Each cheek of a tilting aluminium cradle has a round recess in its inner face, 100 mm across and 9 mm deep, that needs closing. On the recess floor stand the heads of six M6 cap screws, 10 mm across and 6 high, evenly spaced on an 80 mm circle. Three M3 threads lie on the same circle, each midway between two heads. In the middle a 60 mm bore goes on through the cheek, and leads up to 5 mm thick turn downward in it and want all the bending room there is. Hands pass close by whenever a test item is changed, so nothing may stand out of the cheek's face. The cradle turns at up to 333 rpm in a laboratory; 80 covers are wanted a year.

A disc that fills the recess can close it flush and rest on its floor. I turn it from 6061, 99.4 mm across and 9 thick, then mill the pockets and paint it. The 0.6 mm of play leaves room for the paint.

From behind, a 60 mm bore matches the one in the cheek and stops 2.5 mm short of the visible face. That gives the leads another 6.5 mm to bend in. Six 12 mm pockets of the same depth clear the M6 heads by 1 mm around and 0.5 mm above.

The full thickness remains between the pockets, where three countersunk M3 screws pull the cover onto the recess floor. Their heads sink into the face, so hands find nothing to catch on.

CAD program (CadQuery, mm):

```python
"""Hub cover."""

import cadquery as cq

HUB_D, HUB_PCD = 100, 80
HUB_DEEP = 9
SPIGOT_D = 60
CLEAR = {2: 2.4, 3: 3.4, 4: 4.5, 5: 5.5, 6: 6.6}
SINK = 2.24  # ISO 10642 head, in diameters

HUB_SKIN, HEAD_ROOM = 2.5, 12

# Disc with the spigot recess
cover = (
    cq.Workplane("XY")
    .circle((HUB_D - 0.6) / 2)
    .extrude(HUB_DEEP)
    .faces("<Z").edges().chamfer(0.3)
    .faces(">Z").workplane()
    .hole(SPIGOT_D, HUB_DEEP - HUB_SKIN)
    .faces(">Z").edges().chamfer(0.5)
)

# Room for the trunnion screw heads
cover = (
    cover.faces(">Z").workplane(origin=(0, 0, 0))
    .polarArray(HUB_PCD / 2, 0, 360, 6)
    .hole(HEAD_ROOM, HUB_DEEP - HUB_SKIN)
)

# Countersunk M3 holes, from below
cover = (
    cover.faces("<Z").workplane(origin=(0, 0, 0))
    .polarArray(HUB_PCD / 2, -90, 360, 3)
    .cskHole(CLEAR[3], SINK * 3, 90)
)

result = cover
```
